Two of these carry the front bumper and guard bar under the frame of a robot cart. Sizes run from the cart's centre on the floor, x forward, z up; the piece stands in the x-z plane.

- Above: flat underside of a 40 mm square steel tube, z = 161, centred on x = 640, corner radius 4.
- Ahead: the bumper's steel carrier, rear face at x = 687, z = 90 to 138. Behind it lies a flat web, x = 661 to 687, top at z = 96.
- Below: the guard bar's end, 25 mm tube centred on z = 33, ending at x = 592. Two M6 screws cross it at x = 607 and 632, with spacers that bear on your piece.

A bumper hit puts 1,000 N on each piece at z = 106. A bar stalled on a kerb puts 400 N at z = 33. Floors are wet. We need 20 a year.

The piece has to join three things in one plane, so a flat plate does it: 6 mm S235, laser-cut and welded to tube, carrier and web.

The top edge runs from x = 625 to 655 and so stays on the flat of the tube, between its corner radii. That 30 mm edge is the most stressed section: 1,000 N x 55 mm / 900 mm³ = 61 MPa from the bumper, and 400 N x 128 mm / 900 mm³ = 57 MPa from the bar. Both are far below the steel's 235 MPa.

The nose meets the carrier over 36 mm, and its lower edge lies on the web. The leg passes about 6 mm behind the web, then runs back to x = 595 to surround both screws. The M6 threads go right through the plate, so one piece serves left and right. They are drilled in a jig after cutting.

The model, in FreeCAD:

```python
"""Front hanger."""

import FreeCAD as App
import Part
from FreeCAD import Vector

DOWN = Vector(0, 0, -1)
CART_L = 1400
CORNER_R = 100
BUMPER_Z = 90
BUMPER_R = 90
CARRIER_T = 3
HANGER_Z = BUMPER_Z + 6
BAR_Z = 33
BAR_END = 592
BAR_SCREW_X = (607, 632)
FRAME_Z = 161
CROSS_X = (-640, -200, 400, 640)
LUG_T = 6


def tapped(points, d, depth, along=DOWN):
    return [Part.makeCylinder(d / 2, depth, p, along) for p in points]


CARRIER_X = CART_L / 2 - CORNER_R + BUMPER_R
HANGER_HOLES = tapped([Vector(x, BAR_Z, LUG_T) for x in BAR_SCREW_X], 6, LUG_T + 2)


def make_hanger():
    """Carries a bumper; the front ones reach down to the guard bar. X is the cart's, Y is up."""
    back, nose, low = CROSS_X[-1] - 15, CARRIER_X - CARRIER_T, HANGER_Z
    foot = [(back, BAR_Z + 30), (BAR_END + 3, BAR_Z + 13), (BAR_END + 3, BAR_Z - 13), (back + 25, BAR_Z - 13), (back + 30, low)]
    outline = [(back + 30, FRAME_Z), (back, FRAME_Z), *foot, (nose, low), (nose, low + 36)]
    points = [Vector(x, y, 0) for x, y in outline]
    hanger = Part.Face(Part.makePolygon(points + points[:1])).extrude(Vector(0, 0, LUG_T))
    return hanger.cut(HANGER_HOLES)


result = make_hanger()
Part.show(result)
```
